A swinging screen arm is bolted to the side of a housing made from 1.5 mm steel sheet. Arm and screen weigh 3.2 kg and reach up to 0.45 m from the wall, in any direction from front to back. The sheet alone would flex. Design the part that goes inside the wall, opposite the arm's mounting plate.

Datum: middle of the mounting plate's lower edge. That plate is 50 mm wide and 150 high, with M6 threads at (±15,14) and (±15,136). The screws come from inside, through your part and the sheet.

Inside, the wall is flat for 56 mm toward the front and 55 mm toward the back. A cable grommet ends 8 mm below the datum. There are 24 mm of depth before other equipment. It is dry in there. 200 machines a year, one each.

At full reach the arm puts 3.2 x 9.81 x 0.45 = 14 N m on the wall. Over the 122 mm between the screw rows that is about 116 N of pull, shared by two screws. The screws hold that easily. What needs help is the thin sheet round them.

So the plate is wide rather than thick: 104 mm, against 50 for the mounting plate outside. It ends about 3 to 4 mm short of the wall's bends, and brings the load close to these stiff corners instead of the soft middle. Its height is 150 mm, the same as the outer plate, so the sheet is clamped between the two over their full length, and it stays clear of the grommet.

Steel S235, 4.76 mm thick, is stiff enough to spread the pull and leaves ample depth for the screw heads. It is laser-cut with four 6.6 mm holes and 6 mm corners, and zinc-plated.

The part in OpenSCAD (millimetres):

```openscad
// Backing plate.

$fn = 96;

eps = 0.01;

clear_6 = 6.6;

arm_plate_w = 104;
arm_plate_h = 150;
arm_plate_r = 6;
arm_plate_holes = [for (y = [14, 136], x = [-15, 15]) [x, y]];
backing_t = 4.76;


module bore(d, start, end, at = [[0, 0]]) {
    for (p = at)
        translate([p[0], p[1], start - eps])
            cylinder(d = d, h = end - start + 2 * eps);
}


difference() {
    linear_extrude(backing_t)
        translate([0, arm_plate_h / 2])
            offset(r = arm_plate_r)
                square([arm_plate_w - 2 * arm_plate_r, arm_plate_h - 2 * arm_plate_r], center = true);
    bore(clear_6, 0, backing_t, arm_plate_holes);
}
```
